A robot's tool plate is bolted to a flange that has a round recess, and the plate has a matching one. Supply the piece that lines the two up.

- Both recesses are 31.5 mm in diameter. Measured from the joint face, the flange's is 6 mm deep and the plate's 5 mm. Both mouths have a 0.5 mm chamfer.
- The two faces must close fully.
- Users change tools by hand, so the fit must slide without shake that matters.
- Four screws clamp the joint and a separate dowel sets the angle. Until the screws are tight, this part may see 200 N sideways.
- Dry, with some oil mist; 300 a year.

Two facing recesses need a loose ring. It is 31.48 mm outside, which slides into both by hand and holds the tool's centre within a few hundredths of a millimetre.

The recesses add up to 11 mm of depth. The ring is 10.5 mm long, so the joint closes on its faces with 0.5 mm to spare and never on the ring. Chamfers of 0.5 mm help it start in either side.

Load hardly matters: in the plate's recess the two chamfers leave 4 mm of length to bear, and 200 N on that is about 1.6 MPa. Wear from tool changes matters more, so it is C45 steel, turned from bar with a 20 mm bore and blackened. The black layer holds a film of oil, which keeps rust off.

CAD program (build123d, mm):

```python
"""Centring ring. z = 0 is its end on the floor of the plate's recess, 5 mm from the joint face, and +z points into the flange."""

from collections import namedtuple
from build123d import *

STOCK = 3
SLIP = 0.02
PITCH = {3: 0.5, 4: 0.7, 5: 0.8, 6: 1, 8: 1.25, 10: 1.5, 12: 1.75, 16: 2}


def corners(w, h, about=(0, 0)):
    return [(about[0] + i * w / 2, about[1] + j * h / 2) for i, j in ((1, 1), (-1, 1), (-1, -1), (1, -1))]


Pad = namedtuple("Pad", "face size rise", defaults=(2 * STOCK,))  # a faced circle d, or rectangle (w, h, r)
Seat = namedtuple("Seat", "face d depth lead", defaults=(0.5,))  # a bore, with its lead-in chamfer
TOOL_PILOT = 31.5


def ring(bore, od, length, edge=0.3):
    return [(bore, 0, edge), (od, 0, edge), (od, length, edge), (bore, length, edge)]


CENTRING_RING = ring(20, TOOL_PILOT - SLIP, 10.5, 0.5)


def outline(points):
    """A face through points (x, y), or (x, y, radius) where the corner is round."""
    with BuildSketch() as shape:
        area = sum(a[0] * b[1] - b[0] * a[1] for a, b in zip(points, points[1:] + points[:1]))
        Polygon(*[p[:2] for p in (points if area > 0 else points[::-1])], align=None)
        for x, y, radius in [p for p in points if len(p) > 2]:
            fillet(shape.vertices().sort_by_distance((x, y, 0))[0], radius)
    return shape.sketch


def rounded(w, h, r, about=(0, 0)):
    return outline([(*p, r) for p in corners(w, h, about)])


def turned(profile, on=Plane.XY):
    """A solid of revolution about the plane's normal, through (diameter, z) or (diameter, z, radius)."""
    with BuildPart() as solid:
        revolve(Plane.XZ * outline([(p[0] / 2, *p[1:]) for p in profile]), Axis.Z)
    return solid.part.moved(on.location)


def broken(profile):
    """A turned profile with its chamfers drawn out."""
    points = []
    for before, (d, z, *edge), after in zip(profile[-1:] + profile, profile, profile[1:] + profile[:1]):
        toward = lambda p: (d + 2 * edge[0] * ((p[0] > d) - (p[0] < d)), z + edge[0] * ((p[1] > z) - (p[1] < z)))
        points += [toward(before), toward(after)] if edge else [(d, z)]
    return points


def lathed(profile, *features):
    """A turned piece with its drilled features."""
    with BuildPart() as piece:
        with BuildSketch(Plane.XZ):
            add(outline([(d / 2, z) for d, z in broken(profile)]))
        revolve(axis=Axis.Z)
        if features:
            machine(*features)
    return piece.part


def tap_drill(holes):
    """Diameter and full depth of the drill that goes before a tap."""
    pitch = holes.pitch or PITCH[holes.d]
    return round(holes.d - pitch + 0.01, 1), holes.depth + (2.5 * pitch if holes.kind == "blind tap" else 0)


def cutters(feature):
    """The metal that a machined feature takes away."""
    if isinstance(feature, Pad):
        shape = rounded(*feature.size) if isinstance(feature.size, tuple) else Face(Wire.make_circle(feature.size / 2))
        return [Solid.extrude((feature.face * shape).face(), feature.face.z_dir * feature.rise)]
    if isinstance(feature, Seat):
        d, lead = feature.d, feature.lead
        mouth = [(d, -lead), (d + 2 * lead + 2, 1), (d, 1), (d, STOCK)] if lead else [(d, STOCK)]
        return [turned([(0, -feature.depth), (d, -feature.depth), *mouth, (0, STOCK)], feature.face)]
    d, depth = feature.d, feature.depth
    if feature.kind == "blind tap":
        core, deep = tap_drill(feature)
        end = [(0, -deep - 0.18 * core), (core, -deep), (core, -depth), (d, -depth)]
    elif feature.kind == "blind ream":
        end = [(0, -depth - 1 - 0.18 * d), (d - 0.2, -depth - 1), (d - 0.2, -depth), (d, -depth)]
    elif feature.kind == "blind":
        end = [(0, -depth - 1 - 0.3 * d), (d, -depth - 1)]
    else:
        end = [(0, -depth - 0.5), (d, -depth - 0.5)]
    wide, sunk = feature.sink or (d, 0)
    hole = turned([*end, *([(d, -sunk), (wide, -sunk)] if sunk else []), (wide, STOCK), (0, STOCK)])
    return [hole.moved(feature.face.location * Pos(*spot)) for spot in feature.spots]


def machine(*features):
    """Cuts these features out of the part that is being built."""
    add([cutter for feature in features for cutter in cutters(feature)], mode=Mode.SUBTRACT)


result = lathed(CENTRING_RING)
```
